- Output rod of a ball screw actuator: 2,000 N both ways, 6 kN when a stop is hit. It slides and does not turn.
- Positions in mm along the rod, from the housing joint, with the rod 4 mm off its retracted stop. It travels from -4 to +23, and 2.4 further at each end.
- Turning nut: right-hand, 3 mm lead, 2 mm balls on a 12.3 mm circle, working from -20 to -6.
- Plain bush, 12 H8, from 81 to 93.
- Two stop collars, bore 12.05, centred at 46.5 and 111.5, each held by a 4 mm grooved pin.
- Guide pin, 4 m6, at -60. Its two caps sit on the tail with saddles of 4.9 mm radius.
- Bellows neck: a bead in a groove 11 mm across, from 129 to 133.
- Customer's 6 mm cross pin at 161, at any angle.
- 20,000 a year.

Screw and output rod can be one piece, since neither turns, and that saves a joint in the load path. I turn it from 16MnCr5 bar, cut the track on the lathe, case-harden along the track, polish it and grind the shank to f7 for the bush.

Over the full travel the balls use the track from about -45.4 to 0.4. I run it from -48 to 4, where it ends in a relief 9.8 mm across. The track's root is 10.2 mm across, so the cutting tool runs out freely there and over the 9.8 mm tail. The groove is a pointed arch, which touches each ball at 45° and carries thrust both ways.

The guide pin's hole is 3.98 mm, to grip the pin. The eye sits 9 mm from the tip and leaves 44 mm² beside its hole, so 2,000 N gives 46 MPa. At a collar's pin 66 mm² remain, and 6 kN gives 91 MPa.

The part in CadQuery (millimetres):

```python
"""Screw rod. Screw and rod in one piece; z runs along the rod toward the eye, from the housing joint."""

import math
import cadquery as cq

STROKE = (-4, 23)
LEAD_IN = 0.5
PIN_SEAT_D = 3.98
NOSE_END_X = 96
ROD_BUSH_X = 81
ROD_D, ROD_TIP_X, TIP_CHAMFER, EYE_D, EYE_X, EYE_CHAMFER = 12, 170, 0.8, 6, 161, 1  # the eye takes a 6 mm pin, H9
LEAD, BALL_D, BALL_CIRCLE_R, ARCH_R, BALL_PLAY = 3, 2, 6.15, 1.1, 0.01  # after hardening, graded balls set the play
TRACK_SHOULDER = 30
ARCH_SHIFT = (ARCH_R - BALL_D / 2 - BALL_PLAY) * math.sqrt(0.5)  # of each flank's centre, for contact at 45 degrees
TAIL_D, TAIL_END_X, TRACK_START_X, RELIEF_X = 9.8, -65, -48, (4, 7.5)
ROD_R, TAIL_R = ROD_D / 2 - 0.015, TAIL_D / 2 - 0.015  # f7
BUFFER_L = 7
COLLAR_L = 9
COLLAR_PIN_D = 4
BUFFERS_X = [ROD_BUSH_X - STROKE[1] - BUFFER_L, NOSE_END_X - STROKE[0]]  # rear faces of the buffers, which lie between the stop collars and the housing
COLLARS_X = [BUFFERS_X[0] - COLLAR_L, BUFFERS_X[1] + BUFFER_L]
GUIDE_PIN_X = -60
ROD_HOLES = [(GUIDE_PIN_X, PIN_SEAT_D), *[(x + COLLAR_L / 2, COLLAR_PIN_D) for x in COLLARS_X]]
NECK_GROOVE_D, NECK_GROOVE_X = 11, (129, 133)  # in the rod, for the bead of the neck


def slope(degrees):
    return math.tan(math.radians(degrees))


def turned(*points):
    """A body of revolution about z through points (radius, z)."""
    return cq.Workplane("XZ").polyline(points).close().revolve(360, (0, 0, 0), (0, 1, 0))


def arch(crest):
    """The pointed arch of the ball track in a plane through the axis. Straight shoulders, tangent to it, run out to the radius crest."""
    way = 1 if crest > BALL_CIRCLE_R else -1  # from the ball's centre toward the open side
    on_arch = lambda angle, side: (BALL_CIRCLE_R + way * (ARCH_SHIFT - ARCH_R * math.sin(angle)), side * (ARCH_R * math.cos(angle) - ARCH_SHIFT))
    root, shoulder = math.acos(ARCH_SHIFT / ARCH_R), math.radians(TRACK_SHOULDER)
    middle = (root + shoulder) / 2
    radius, half = on_arch(shoulder, 1)
    wide = half + abs(crest - radius) * slope(TRACK_SHOULDER)
    return (
        cq.Workplane("XZ")
        .moveTo(*on_arch(root, 1))
        .threePointArc(on_arch(middle, 1), (radius, half))
        .lineTo(crest, wide)
        .lineTo(crest, -wide)
        .lineTo(radius, -half)
        .threePointArc(on_arch(middle, -1), on_arch(root, 1))
        .close()
    )


def track_turn(crest):
    """One right-hand turn of the track, which passes through +x at z = 0."""
    path = cq.Wire.makeHelix(LEAD, LEAD, BALL_CIRCLE_R)
    return arch(crest).sweep(path, isFrenet=True)


def cross_hole(d, length, lead_in):
    """The room of a hole along z, through a round whose diameter is length. Both mouths are chamfered."""
    half = length / 2
    mouth = [(d / 2, half - lead_in), (d / 2 + lead_in + 0.5, half + 0.5), (0, half + 0.5)]
    return turned(*mouth, *[(r, -z) for r, z in reversed(mouth)])


turn = track_turn(ROD_D / 2 + 0.3)
grooves = [point for (x0, x1), d in ((RELIEF_X, TAIL_D), (NECK_GROOVE_X, NECK_GROOVE_D)) for point in ((ROD_R, x0), (d / 2, x0), (d / 2, x1), (ROD_R, x1))]
rod = turned((0, TAIL_END_X), (TAIL_R - LEAD_IN, TAIL_END_X), (TAIL_R, TAIL_END_X + LEAD_IN), (TAIL_R, TRACK_START_X), (ROD_R - LEAD_IN, TRACK_START_X), (ROD_R, TRACK_START_X + LEAD_IN),
             *grooves, (ROD_R, ROD_TIP_X - TIP_CHAMFER), (ROD_R - TIP_CHAMFER, ROD_TIP_X), (0, ROD_TIP_X))
for n in range(math.floor((TRACK_START_X - 1.1) / LEAD), math.ceil((RELIEF_X[0] + 1.1) / LEAD)):
    rod = rod.cut(turn.translate((0, 0, n * LEAD)))
for x, d in ROD_HOLES:
    rod = rod.cut(cq.Workplane("XZ", origin=(0, 0, x)).circle(d / 2).extrude(ROD_D / 2 + 1, both=True))
eye = cross_hole(EYE_D, ROD_D, EYE_CHAMFER).rotate((0, 0, 0), (1, 0, 0), 90)
rod = rod.cut(eye.translate((0, 0, EYE_X)))

result = rod
```
